On top of each robot motor sits a small terminal board that joins the 48 V motor cable to the stator leads. We need the lid that covers it and keeps fingers and dust away: six per robot, 360 a year.

Datum: the flat top of the motor housing, at a point above the motor axis, with x pointing to the motor's rear.

- The board is 26 × 31 × 1.6 mm, lies on the housing and is centred at x −7.5. Its two screws stand at x −16.5, y ±12.5, with washers 6 mm across, and their heads rise 5.2 mm above the housing.
- A cable window in the housing runs from x −20 to 19 and is 16 mm wide.
- The housing has two free M3 threads at x −9, y ±12.5, which lie under holes in the board.
- The robot's cover leaves an opening that ends at y 22 or −22, by side, and at x 27.

The lid must not press on the board. It stands in view on the finished robot.

It has to enclose both board and window, which together run from x −20.5 to 19. An outline of 46 × 36 mm with 2 mm walls does that, and keeps 4 mm from the edges of the cover's opening. The height is 15 mm, with a 2 mm top.

I mill it from 6061-T6 and anodise it. At 360 a year that avoids a die, and it leaves closed corners, which folded sheet would not. The first set-up cuts outline and room from the open side, with inside corners of 2.5 mm radius for the cutter. The second faces the top and sinks the screws.

The two threads lie under the board's area, so the screws need support inside. Two 7 mm lugs grow from the side walls round them. They stop 2 mm above the housing, which is 0.4 mm clear of the 1.6 mm board. Only the rim bears on the motor. Countersunk M3 screws finish flush in the visible top.

The part in CadQuery (millimetres):

```python
"""Terminal box."""

import math
import cadquery as cq

CLEAR = {3: 3.4, 4: 4.5, 5: 5.5, 6: 6.6, 8: 9}
SINK_D = 6.8  # for ISO 10642 M3


def both(*points):
    """The points and their mirror images below the x axis."""
    return [(x, s * y) for x, y in points for s in (1, -1)]


DUCT, RIB = 18, 7
RIB_AT = (DUCT + RIB) / 2
BOX_L = 46
BOX_W = 36
BOX_H = 15
BOX_WALL, BOX_CORNER, BOX_INSIDE_R = 2, 2, 2.5
BOX_SCREWS = both((-9, RIB_AT))  # M3, about the box's middle
BOX_LUG, BOX_SEAT = 7, 2  # the lugs stand clear of the board

room = (
    cq.Workplane("XY")
    .rect(BOX_L - 2 * BOX_WALL, BOX_W - 2 * BOX_WALL)
    .extrude(BOX_SEAT)
    .edges("|Z")
    .fillet(BOX_INSIDE_R)
)

# two lugs for the screws
lugs = (
    cq.Workplane("XY")
    .pushPoints([(x, y + math.copysign(BOX_LUG / 2, y)) for x, y in BOX_SCREWS])
    .slot2D(2 * BOX_LUG, BOX_LUG, 90)
    .extrude(BOX_H - BOX_WALL)
)
between = (
    cq.Workplane("XY")
    .rect(BOX_L - 2 * BOX_WALL, BOX_W - 2 * BOX_WALL)
    .extrude(BOX_H - BOX_WALL)
    .cut(lugs)
    .edges("|Z and (<Y or >Y)")
    .fillet(BOX_INSIDE_R)
)

box = (
    cq.Workplane("XY")
    .rect(BOX_L, BOX_W)
    .extrude(BOX_H)
    .edges("|Z")
    .fillet(BOX_CORNER)
    .cut(room)
    .cut(between)
    .faces(">Z")
    .workplane(origin=(0, 0, BOX_H))
    .pushPoints(BOX_SCREWS)
    .cskHole(CLEAR[3], SINK_D, 90)
)

result = box
```
